Under a mower deck a V-belt runs from the engine to an alternator, just above the blade. Cut grass must be kept off it.

Datum: the crankshaft's axis at the deck's underside; x toward the alternator, depths downward.

- Engine pulley: 116 mm across, its hub down to 48 mm.
- Alternator pulley: 60 mm across at x 252.5, its nut down to 51 mm. It swings up to 15 mm further out to tension the belt.
- The blade's carrier, 44 mm across, rises from below on the crankshaft's axis to 49 mm depth. Its flange, 70 mm across, begins at 88 mm depth. Carrier and blade are held by one bolt and come off downward.
- The blade's wings sweep at 86 mm depth.
- The deck's skirt has an inner radius of about 302 mm at 60 mm depth. It runs into the deck's top in a rounded corner, about 14 mm radius inside.
- Deck holes for M6 bolts: x 70 and 132, y ±86. Other bolt heads and nuts stand at x -51, y ±88; x 162 and 184, y 84; x 204 and 228, y -80.
- Must come off for belt changes.
- 100 a year.

The guard has to close a long space between two fixed depths: nuts at 51 mm and blade wings at 86 mm. A folded box 58 mm deep leaves about 6 mm inside and 28 mm outside. It is laser-cut and folded from 1.52 mm DC01, then coated.

It is 142 mm wide, which leaves 11 mm beside the large pulley. The front wall stands at x -78. There is no rear wall: the floor ends in an arc of 300.5 mm radius and the skirt closes that end. This also gives the alternator pulley room to swing out.

The sides stop 0.5 mm below the deck. Only between x 56 and 144 do they turn outward into flanges for the four bolts; further forward and further back, other bolt heads and nuts are in the way. The sides are notched at the flanges so that the folds don't tear.

A 48 mm hole in the floor clears the blade's carrier by 2 mm all round. The carrier's flange doesn't pass through it, so for a belt change the blade and its carrier come off before the guard.

The part in CadQuery (millimetres):

```python
"""Belt guard. Hangs from the deck's underside, z = 0, and runs out to the skirt; keeps grass off the belt."""

import cadquery as cq

SIDES = (-1, 1)  # left, right
Z = cq.Vector(0, 0, 1)
THIN = 1.52
M6_HOLE = 6.6
DECK_R = 305
DECK_CORNER = 16
ADAPTER_D = 44
GUARD_HALF, GUARD_DEEP, GUARD_FROM, GUARD_TO, GUARD_FLANGE, GUARD_R = 71, 58, -78, 291, 26, 2
GUARD_GAP, GUARD_END_R = 0.5, 300.5  # the deck's top and skirt close it
GUARD_BOLTS = [(x, s * 86) for s in SIDES for x in (70, 132)]


def rounded(corners):
    """A polygon from corners (x, y) or (x, y, radius)."""
    points = [c[:2] for c in corners]
    outline = cq.Sketch().polygon(points + points[:1])
    for x, y, *radius in corners:
        if radius:
            outline.reset().vertices(cq.selectors.NearestToPointSelector((x, y, 0))).fillet(radius[0])
    return outline.reset()


def bent(path, t, r):
    """The section of bent sheet: path is its left face, r the inner radius."""
    points = [cq.Vector(*p) for p in path]
    ways = [(b - a).normalized() for a, b in zip(points, points[1:])]
    left, right = [], []
    for p, a, b in zip(points, ways[:1] + ways, ways + ways[-1:]):
        q = p + (a + b).cross(Z) * (t / (1 + a.dot(b)))
        turn = a.cross(b).z
        radii = ((r,), (r + t,)) if turn > 1e-6 else ((r + t,), (r,)) if turn < -1e-6 else ((), ())
        left.append((p.x, p.y, *radii[0]))
        right.append((q.x, q.y, *radii[1]))
    return rounded(right + left[::-1])


out, relief = GUARD_HALF + GUARD_FLANGE, THIN + GUARD_R + 1
first, last, low = GUARD_BOLTS[0][0] - 14, GUARD_BOLTS[1][0] + 12, relief - GUARD_DEEP

channel = (
    cq.Workplane("YZ", origin=(GUARD_FROM + relief, 0, 0))
    .placeSketch(bent([(GUARD_HALF, low), (GUARD_HALF, -GUARD_DEEP), (-GUARD_HALF, -GUARD_DEEP), (-GUARD_HALF, low)], THIN, GUARD_R))
    .extrude(GUARD_TO - GUARD_FROM - relief)
)

# side walls, notched round the flanges
side = (
    cq.Workplane("XZ", origin=(0, GUARD_HALF, 0))
    .placeSketch(rounded([
        (GUARD_FROM, low),
        (GUARD_TO, low),
        (GUARD_TO, -GUARD_GAP, DECK_CORNER - 2),
        (last + 2, -GUARD_GAP),
        (last + 2, -relief - 1),
        (first - 2, -relief - 1),
        (first - 2, -GUARD_GAP),
        (GUARD_FROM, -GUARD_GAP),
    ]))
    .extrude(THIN)
)

flanged = (
    cq.Workplane("YZ", origin=(first, 0, 0))
    .placeSketch(bent([(out, -THIN), (GUARD_HALF, -THIN), (GUARD_HALF, -GUARD_DEEP), (-GUARD_HALF, -GUARD_DEEP), (-GUARD_HALF, -THIN), (-out, -THIN)], THIN, GUARD_R))
    .extrude(last - first)
)

# front wall
front = (
    cq.Workplane("XZ")
    .placeSketch(bent([(0, -GUARD_DEEP), (GUARD_FROM, -GUARD_DEEP), (GUARD_FROM, low)], THIN, GUARD_R))
    .extrude(GUARD_HALF - relief, both=True)
)
front_top = cq.Workplane("XY", origin=(GUARD_FROM, 0, low)).box(
    THIN, 2 * (GUARD_HALF - THIN - GUARD_GAP), -low - GUARD_GAP, centered=(False, True, False)
)

# the floor's end follows the skirt
floor = (
    cq.Workplane("XY", origin=(0, 0, -GUARD_DEEP))
    .circle(GUARD_END_R)
    .extrude(THIN)
    .intersect(
        cq.Workplane("XY", origin=(0, 0, -GUARD_DEEP))
        .box(DECK_R, 2 * (GUARD_HALF - relief), THIN, centered=(False, True, False))
    )
)

guard = (
    channel
    .union(side)
    .union(side.mirror("XZ"))
    .union(flanged)
    .union(front)
    .union(front_top)
    .union(floor)
    .copyWorkplane(cq.Workplane("XY"))
    .pushPoints(GUARD_BOLTS)
    .hole(M6_HOLE, THIN)
    .copyWorkplane(cq.Workplane("XY"))
    .pushPoints([(0, 0)])
    .hole(ADAPTER_D + 4)
)

result = guard
```
